- Closes the outer end of a wheel-bearing housing, keeps the bearing in place and carries the shaft seal.
- Datum: the housing's end face, 94 mm across. It has four tapped M5 holes on a 78 mm circle.
- The bearing's outer ring, 62 mm outside and 47 mm inside, sits in a 62 mm bore with its face 3 mm below the datum. The inner ring turns and must not be touched.
- The shaft is 40 mm here, with a rubber seal 40 × 55 × 7 mm.
- The turning wheel hub begins 20 mm outside the datum. Four M10 bolt heads, 16 mm across flats and 6.4 mm high, stand on its inner face on a 110 mm circle and reach to 13.6 mm from the datum.
- Wheel thrust goes to shoulders elsewhere; the part only stops the ring from creeping.
- It works in fresh concrete and is hosed daily.
- 600 a year, two per machine.

One turned disc does all three jobs. It is 94 mm across, flush with the housing, and 8 mm thick. A spigot 61.9 mm in diameter and 3 mm long centres it in the housing's bore and reaches the outer ring. The spigot's 51 mm bore keeps it 2 mm a side clear of the inner ring.

The seal sits in a 55 mm seat, 7 mm deep and open to the outside, so a worn one can be prised out with the cap in place. Behind it a ledge 2 mm wide stops it. Seat and spigot share an axis, which keeps the lip true to the shaft.

Four 5.5 mm holes take M5 cap screws. Their heads end 13 mm from the datum, 7 mm short of the hub. The hub's bolt heads come nearer but pass outside them: the screw heads reach out to a radius of 43.3 mm and the corners of the bolt heads in to 45.8 mm, which leaves 2.5 mm.

It is turned from a slice of C45 bar in two chuckings, drilled in a jig and zinc plated. A liquid gasket seals its face.

The part in OpenSCAD (millimetres):

```openscad
// End cap.

$fn = 192;
eps = 0.01;

CLEAR_5 = 5.5;  // clearance holes
BEAM_X = 181;
BEAM_END_T = 10;
SLEEVE_X = BEAM_X + BEAM_END_T;
SLEEVE_L = 169;
SLEEVE_HEAD_D = 94;
BEARING_D = 62;
BEARING_W = 14;
BEARING_X = [192, 343];
CAP_PCD = 78;
CAP_T = 8;
CAP_SCREWS = 4;
SEAL_D = 55;
SEAL_W = 7;

module holes(d, pcd, count, start = 0) {
    for (k = [0 : count - 1])
        rotate([0, 0, start + 360 * k / count])
            translate([pcd / 2, 0, -eps])
                cylinder(d = d, h = CAP_T + 2 * eps);
}

CAP_SPIGOT = SLEEVE_X + SLEEVE_L - BEARING_X[1] - BEARING_W;
CAP_INNER = [
    [BEARING_D / 2 - 0.5, -CAP_SPIGOT],
    [BEARING_D / 2 - 0.05, 0.5 - CAP_SPIGOT],
    [BEARING_D / 2 - 0.05, 0],
    [SLEEVE_HEAD_D / 2, 0]
];
CAP_RIM = [
    [SLEEVE_HEAD_D / 2, CAP_T - 1],
    [SLEEVE_HEAD_D / 2 - 1, CAP_T]
];
CAP_BORE = [
    [SEAL_D / 2 + 0.5, CAP_T],
    [SEAL_D / 2, CAP_T - 0.5],
    [SEAL_D / 2, CAP_T - SEAL_W],
    [SEAL_D / 2 - 2, CAP_T - SEAL_W],
    [SEAL_D / 2 - 2, -CAP_SPIGOT]
];

module cap() {
    difference() {
        rotate_extrude()
            polygon(concat(CAP_INNER, CAP_RIM, CAP_BORE));
        holes(CLEAR_5, CAP_PCD, CAP_SCREWS, 45);
    }
}

cap();
```
